We need the lid for the wiring end of a servo. Take the middle of its seam as datum, z up and x toward the motor.

It meets a case 28.2 × 13.2 mm with 0.8 mm corners and 1.0 mm walls, rebated inside to a depth of 0.8 mm from the seam and 0.475 mm into the wall. Inside, the motor's back stands at z = −4.3 on x = 6.5, with a 4 mm boss down to −5.0; it must not be able to back out. The circuit board's underside is at z = 1.9, x from −12.9 to −0.3, and needs holding up near y = ±5.

Four 1.4 mm screws, with heads 2.4 mm across and 1.0 high, clamp the lid at x ±12.5, y ±5.0; their length puts the head seats at z = −5.4. Three 1.1 mm wires, side by side at 1.15 pitch, leave through the end at x = −14.1, z = 0.2, under a rounded edge of the case at z = 0.6, and must be gripped against tugs. A bead of silicone closes the gaps round them after assembly. The car leaves 9 mm below the seam. Dust and spray. Yearly need: 200,000.

The motor boss ends at z = −5.0, so a 1 mm floor with its top at −5.3 clears it and makes the cover 6.3 mm deep. A low 4 mm pad brings the support to within 0.2 mm of the boss.

I mould it in glass-filled PBT, like any stiff thin-walled lid at this volume, with 0.5° of draft. A 0.6 mm high half lap enters the rebate and keeps the seam in line without a gasket.

The head seats lie 0.9 mm above the underside, so each corner has a notch 3.4 mm square. The floor rises 0.8 mm over the notches to keep 0.9 mm of plastic round the screw posts; the heads stand 0.1 mm proud. Four posts along the side walls rise to z = 1.7, just under the board. In the end wall a 3.7 mm wide notch with a rounded edge forms the lower jaw on the wires and presses without cutting them.

CAD program (CadQuery, mm):

```python
"""Bottom cover."""

from math import radians, tan
import cadquery as cq

LENGTH, WIDTH, CORNER_R = 28.2, 13.2, 0.8  # at the lower seam
MIDDLE_H, COVER_H = 12.9, 6.3
DRAFT = 0.5
WALL = 1.0
SLOPE = tan(radians(DRAFT))
PLAY = 0.15  # across lips and pockets
END_PLAY = 0.2  # along the axes
DECK_Z, DECK_T = -0.8, 1.4  # the gear deck; this height, MOTOR_Z, BOARD_Z and EXIT_Z count from the case's upper seam, MIDDLE_H above the lid's
UNDER_DECK = DECK_Z - DECK_T
LAP_T, LAP_H = 0.4, 0.6  # half lap at the lower seam
RIB_T = 1.0
EDGE_R = 0.25
NOTCH, NOTCH_H = 3.4, 0.9
SCREW_INSET = 1.6
SCREW_HOLE_D = 1.6
SCREWS = [(sx * (LENGTH / 2 - SCREW_INSET), sy * (WIDTH / 2 - SCREW_INSET)) for sx in (-1, 1) for sy in (-1, 1)]
AXLE_CENTRES, MOTOR_CENTRES = 7.0, 6.3
OUTPUT_X = -6.8
PIN_X = OUTPUT_X + AXLE_CENTRES
MOTOR_X = PIN_X + MOTOR_CENTRES
MOTOR_L = 15
MOTOR_Z = UNDER_DECK
MOTOR_BOSS_D = 4
MOTOR_TAIL_H = 0.7
KEY_PITCH = 5.4
BOARD_Z = -11.0
LEDGE_Y = 4.6
EXIT_W, EXIT_H, EXIT_Z = 3.7, 1.8, -12.7
JAW_GAP = 0.8


def level(z, x=0.0):
    return cq.Workplane("XY", origin=(x, 0, z))


def outline():
    """The outside of the case in plan, at the lower seam."""
    return cq.Sketch().rect(LENGTH, WIDTH).vertices().fillet(CORNER_R).reset()


def inside(inset, post_inset):
    """The inside of the case in plan: four screw posts fill its corners"""
    x, y = LENGTH / 2 - WALL - inset, WIDTH / 2 - WALL - inset
    post = 2 * SCREW_INSET + post_inset
    px, py = LENGTH / 2 - post, WIDTH / 2 - post
    points = [
        (x, py), (px, py), (px, y),
        (-px, y), (-px, py), (-x, py),
        (-x, -py), (-px, -py), (-px, -y),
        (px, -y), (px, -py), (x, -py),
        (x, py),
    ]
    post_corners = cq.selectors.BoxSelector((-px - 0.1, -py - 0.1, -1), (px + 0.1, py + 0.1, 1))
    return cq.Sketch().polygon(points).vertices(post_corners).fillet(SCREW_INSET + post_inset).reset()


def room(z, depth):
    """The drafted hollow of a case piece that is open at z"""
    lean = abs(depth) * SLOPE
    end = inside(lean, lean).moved(cq.Location(cq.Vector(0, 0, depth)))
    return level(z).placeSketch(inside(0, 0), end).loft(ruled=True)


def corner_blocks(size, radius, z, height):
    """Rounded blocks centred on the four corners of the case"""
    return level(z).rarray(LENGTH, WIDTH, 2, 2).rect(2 * size, 2 * size).extrude(height).edges("|Z").fillet(radius)


def ribs(x, pitch, edge_y, z, back_y, height):
    """Pairs of ribs that stand out of the two side walls as far as edge_y"""
    return (
        level(z, x)
        .rarray(pitch, edge_y + back_y, 2, 2)
        .rect(RIB_T, back_y - edge_y)
        .extrude(height, taper=DRAFT)
    )


def cable_notch(x, z):
    """The notch through the end wall whose outer face lies at x; its rounded edges are the jaws of the cable grip"""
    plane = cq.Workplane("XZ", origin=(x + WALL / 2, 0, z))
    jaws = plane.rarray(1, JAW_GAP + WALL, 1, 2).circle(WALL / 2).extrude(EXIT_W, both=True)
    return (
        cq.Workplane("XZ", origin=(x + WALL / 2, 0, z))
        .rect(2 * WALL, EXIT_H)
        .extrude(EXIT_W / 2, both=True)
        .cut(jaws)
    )


def make_bottom_cover():
    """Its origin lies in the lower seam."""
    inner_y, floor = WIDTH / 2 - WALL, WALL - COVER_H
    under_motor = MOTOR_Z - MOTOR_L - END_PLAY + MIDDLE_H - floor
    cover = level(0).placeSketch(outline()).extrude(-COVER_H, taper=DRAFT)
    cover = cover.faces("<Z").edges().fillet(EDGE_R)
    # half lap along the four walls
    for length, width in (
        (LENGTH - 4 * SCREW_INSET - 2 * PLAY, 2 * (inner_y + LAP_T)),
        (LENGTH - 2 * (WALL - LAP_T), WIDTH - 4 * SCREW_INSET - 2 * PLAY),
    ):
        cover = cover.union(level(0).rect(length, width).extrude(LAP_H))
    cover = cover.cut(room(LAP_H, floor - LAP_H))
    # the floor rises over the corner notches, and backs the motor
    rise = corner_blocks(NOTCH + 0.8 * WALL, NOTCH - SCREW_INSET + 0.8 * WALL, floor, under_motor)
    cover = cover.union(rise.intersect(level(floor).rect(LENGTH - WALL, WIDTH - WALL).extrude(under_motor)))
    cover = cover.union(level(floor, MOTOR_X).circle(MOTOR_BOSS_D / 2).extrude(under_motor - MOTOR_TAIL_H))
    # posts that keep the board under its ledges
    for back_y, top in ((inner_y + LAP_T / 2, LAP_H), (inner_y - PLAY, BOARD_Z + MIDDLE_H - END_PLAY)):
        cover = cover.union(ribs(OUTPUT_X, KEY_PITCH, LEDGE_Y, floor, back_y, top - floor))
    # corner notches for the screw heads
    cover = cover.cut(corner_blocks(NOTCH, NOTCH - SCREW_INSET, -COVER_H, NOTCH_H))
    cover = cover.cut(level(-COVER_H).pushPoints(SCREWS).circle(SCREW_HOLE_D / 2).extrude(COVER_H, taper=-DRAFT))
    return cover.cut(cable_notch(-LENGTH / 2, EXIT_Z + MIDDLE_H))


result = make_bottom_cover()
```
